A drone's satellite receiver with its compass, a 40 g disc of 50 mm that is glued down, has to sit high under the canopy, away from the power leads below. From the centre of the avionics tray's top face, its seat is 63.5 mm up and 20 mm aft; fixing is by two M3 screws at 51 mm to each side and 26 mm aft. Between them stands the flight controller, 72 mm wide, 52 mm long and 26 mm high on its pad, with plugs in its rear face and both sides that must stay reachable; the yearly need is 200.

The seat lies above the controller, and the screws lie beside it, so the stand is a portal. It is printed in nylon: nothing in it disturbs a compass, and 200 a year don't pay for a mould.

The legs stand 44 mm from the middle, 8 mm clear of the controller's flanks. They rise upright to about 29 mm, past its top, then lean in to a narrow roof. The portal is only 14 mm deep and straddles the rear face, so the rear leads run out through it and the side plugs stay free in front of the legs.

All walls are about 3 mm, ample for 40 g. On the roof a disc of 38 mm gives the adhesive its area; it lies 6 mm ahead of the portal's middle, where the receiver belongs. Feet 12 mm wide turn outward to the screws, so a key comes straight down on them.

CAD program (CadQuery, mm):

```python
"""Receiver stand. A portal over the flight controller's ports, on the tray's two rear screws; z = 0 is the tray's top."""

import cadquery as cq

ARM_Z = 343
CLEAR = {3: 3.4, 4: 4.5, 5: 5.5}  # clearance holes, ISO 273
FRAME_GAP = 44
DECK_Z = ARM_Z + FRAME_GAP / 2
TRAY_POST = 10
TRAY_T = 1.5
AVIONICS_Y = -178
AVIONICS_SCREWS = [(x, y) for x in (-51, 51) for y in (-26, 26)]
AVIONICS_Z = DECK_Z + TRAY_POST
RECEIVER_Y = -158
RECEIVER_Z = 440
RECEIVER_D = 50
STAND_X, STAND_L, STAND_T, STAND_KNEE = 44, 14, 3, 406

foot_x, foot_y = AVIONICS_SCREWS[-1]
knee, top, shoulder = STAND_KNEE - AVIONICS_Z - TRAY_T, RECEIVER_Z - AVIONICS_Z - TRAY_T, RECEIVER_D / 2 - 8
half = [(shoulder, top), (STAND_X + STAND_T, knee), (STAND_X + STAND_T, STAND_T), (foot_x + 5, STAND_T), (foot_x + 5, 0), (STAND_X, 0), (STAND_X, knee - 1), (shoulder - 1, top - STAND_T)]

stand = (
    cq.Workplane("XZ", origin=(0, foot_y, 0))
    .polyline(half + [(-x, z) for x, z in reversed(half)])
    .close()
    .extrude(STAND_L / 2, both=True)
)
plate = (
    cq.Workplane("XY", origin=(0, RECEIVER_Y - AVIONICS_Y, top))
    .circle(shoulder + 2)
    .extrude(-STAND_T)
)
holes = (
    cq.Workplane("XY")
    .pushPoints([(foot_x, foot_y), (-foot_x, foot_y)])
    .circle(CLEAR[3] / 2)
    .extrude(1.5 * STAND_T, both=True)
)

result = stand.union(plate).cut(holes)
```
